Low on its bumper, a robotic mower carries a strip that parts the grass before the cutter reaches it. Design that strip. Datum: the middle of the bumper's flat mounting face, with y across and x forward, and z up from the lawn.
- The bumper's wall is 3 mm thick there. It has two 3.9 mm holes at y ±48, z 50, for 3.5 x 10 mm thread-forming screws from behind.
- Room: y ±95, z 42 to 58, and 15 mm forward.
- The bumper above is curved in plan with a radius of 480 mm; the strip should follow it.
- It meets grass, twigs and now and then a wall, at 0.4 m/s.
- It is seen from the front and stands in the sun all season.
- 40,000 a year.

Sun and a visible place decide for ASA, which keeps its colour outdoors. The shape is small and repeated, so it is moulded in one piece and parted at its flat back.

The strip is 172 mm long and 14 mm high. Its front follows the 480 mm radius and stands 12 mm forward in the middle, about 4 mm at the ends. Ten upright teeth, about 3 mm thick and 16 mm apart, stand 2.2 mm proud of it and part the grass. They taper by 2° so that they leave the mould.

A solid strip would sink at the surface, so it is hollow from behind, with walls of about 2 mm. Two bosses inside take the screws, which leaves the front free of heads. The screws lie midway between teeth. Through the bumper's 3 mm wall, each 10 mm screw reaches 7 mm into its 8 mm deep hole. Inside corners, except those round the bosses, are rounded by 0.6 mm.

The part in CadQuery (millimetres):

```python
"""Front comb."""

import math
import cadquery as cq

NOSE_R = 480
COMB_Z = 43
COMB_TOP = 57
COMB_SCREW_Y = 48
COMB_PITCH = 16
FRONT_COMB = (394, 86)
BOSS = {3.5: (7.2, 2.8)}
SMALL_ROOT = 0.6
SIDES = (-1, 1)

HALF = FRONT_COMB[1]
HEIGHT = COMB_TOP - COMB_Z
MIDDLE = (COMB_Z + COMB_TOP) / 2
BOW_X = 12 - NOSE_R  # the axis of the curved front


def tan(degrees):
    return math.tan(math.radians(degrees))


def front(wall):
    """What lies behind a front that is curved in plan."""
    return (
        cq.Workplane("XY")
        .circle(NOSE_R - wall)
        .extrude(300)
        .rotate((0, 0, 0), (0, 0, 1), 180)
        .translate((BOW_X, 0, 0))
    )


def pad(x0, x1, grow=0):
    """The rounded face of the comb at x0, extruded to x1 and narrowing on the way."""
    face = cq.Sketch().rect(2 * (HALF + grow), HEIGHT + 2 * grow).vertices().fillet(3 + grow)
    return cq.Workplane("YZ", origin=(x0, 0, MIDDLE)).placeSketch(face).extrude(x1 - x0, taper=2)


def at_tooth_root(edge):
    c = edge.Center()
    on_front = abs(math.hypot(c.x - BOW_X, c.y) - NOSE_R) < 0.1
    return on_front and abs(c.y) < HALF - 6 and abs(c.z - MIDDLE) < HEIGHT / 2 - 0.8


def comb_screws():
    return [(s * COMB_SCREW_Y, 0) for s in SIDES]


def pilots(size, floor):
    """The cored holes of the thread-forming screws, with their lead-in."""
    r = BOSS[size][1] / 2
    hole = (
        cq.Workplane("XY")
        .polyline([(-1, 0), (-1, r + 0.5), (0, r + 0.5), (0.5, r), (floor, r - floor * tan(0.6)), (floor, 0)])
        .close()
        .revolve(360, (0, 0, 0), (1, 0, 0))
    )
    return [hole.translate((0, y, MIDDLE)) for y, _ in comb_screws()]


def make_front_comb():
    """A toothed strip that parts the grass; its back is at x = 0."""
    teeth = (
        cq.Workplane("YZ", origin=(3, 0, MIDDLE))
        .rarray(COMB_PITCH, 1, 2 * int(HALF / COMB_PITCH), 1)
        .rect(3.6, HEIGHT - 2)
        .extrude(17, taper=2)
        .intersect(front(-2.2))
    )
    hollow = pad(-1, 20, -2).intersect(front(2.2)).faces(">X").edges().fillet(SMALL_ROOT)
    bosses = (
        cq.Workplane("YZ", origin=(0, 0, MIDDLE))
        .pushPoints(comb_screws())
        .circle(BOSS[3.5][0] / 2)
        .extrude(14, taper=-0.7)
        .intersect(front(1))
    )

    part = pad(0, 20).intersect(front(0)).union(teeth)
    part = part.edges().filter(at_tooth_root).fillet(SMALL_ROOT)
    part = part.cut(hollow).union(bosses)
    for hole in pilots(3.5, 8):
        part = part.cut(hole)
    return part


result = make_front_comb()
```
